- Function: axle of one planet gear in a wheel drive's output carrier.
- Needle rollers run directly on it: 12 mm inside, 24 mm long in all, in the middle of a 27 mm window.
- In front of the window the carrier has a 10.00 mm bore, 13 deep, with a 6 mm hole leading on to the outside. Behind the window is a 12.00 mm bore, 24 long.
- It goes in from the rear, through gear and bearings, and must not creep along its axis. A repair shop must be able to drive it out from the front.
- The gear loads it across with 2,500 N at peak, in both directions.
- Greased; 1,200 a year.

Rollers running straight on the pin need a hard, smooth track, so it is 100Cr6, turned, hardened and ground.

Pressing the full diameter would drag the fit through the rear bore and the needles. Instead the 11.99 mm body slides, and only a 12 mm long nose of 10.03 mm grips. The pin goes home when its shoulder meets the window's front wall. A drift through the 6 mm hole pushes it back out.

The nose starts with a 1 mm taper. A relief 1 mm long and 0.2 deep behind it gives the grinding wheel its run-out and lets the shoulder seat flat.

The body is 50 mm long: 27 across the window and 23 in the rear bore, so it ends 1 mm below the surface. Held at both ends, it bends to 2,500 × (27/4 - 24/8) / 170 = 55 MPa. The 9.6 mm neck at the relief sees 17 MPa of shear.

The model, in build123d:

```python
"""Output pin."""

from build123d import *

EDGE = 0.5
SPIGOT_PLAY = 0.04
PRESS = 0.03
PIN_D = 12
PIN_PLAY = 0.01
PIN_NOSE_D = 10
PIN_TAPER = (1, 0.3)
PIN_RELIEF = (1, 0.2)
OUTPUT_NOSE_L, OUTPUT_PIN_L = 12, 62


def spigot(bore_r, play=SPIGOT_PLAY):
    return bore_r - play / 2


def journal(bore, grip):
    return (bore + grip) / 2


PIN_R = spigot(PIN_D / 2, PIN_PLAY)
PIN_NOSE_R = journal(PIN_NOSE_D, PRESS)


def pin_section(length, nose):
    """The shoulder lies on z = 0."""
    relief = [(PIN_NOSE_R, -PIN_RELIEF[0]), (PIN_NOSE_R - PIN_RELIEF[1], -PIN_RELIEF[0]), (PIN_NOSE_R - PIN_RELIEF[1], 0)]
    return [(PIN_NOSE_R - PIN_TAPER[1], -nose), (PIN_NOSE_R, PIN_TAPER[0] - nose), *relief, (PIN_R, 0, EDGE), (PIN_R, length - nose, EDGE)]


def half_section(outside, inside=None):
    """The section to revolve; without an inside it reaches the axis."""
    corners = [*outside, *reversed(inside if inside is not None else [(0, outside[0][1]), (0, outside[-1][1])])]
    with BuildSketch(Plane.XZ) as section:
        Polygon(*[corner[:2] for corner in corners], align=None)
        for radius, station, size in (corner for corner in corners if len(corner) > 2):
            corner = vertices().sort_by_distance((radius, station, 0))[0]
            chamfer(corner, size) if size > 0 else fillet(corner, -size)
    return section.sketch


with BuildPart() as pin:
    revolve(half_section(pin_section(OUTPUT_PIN_L, OUTPUT_NOSE_L)), Axis.Z)

result = pin.part
```
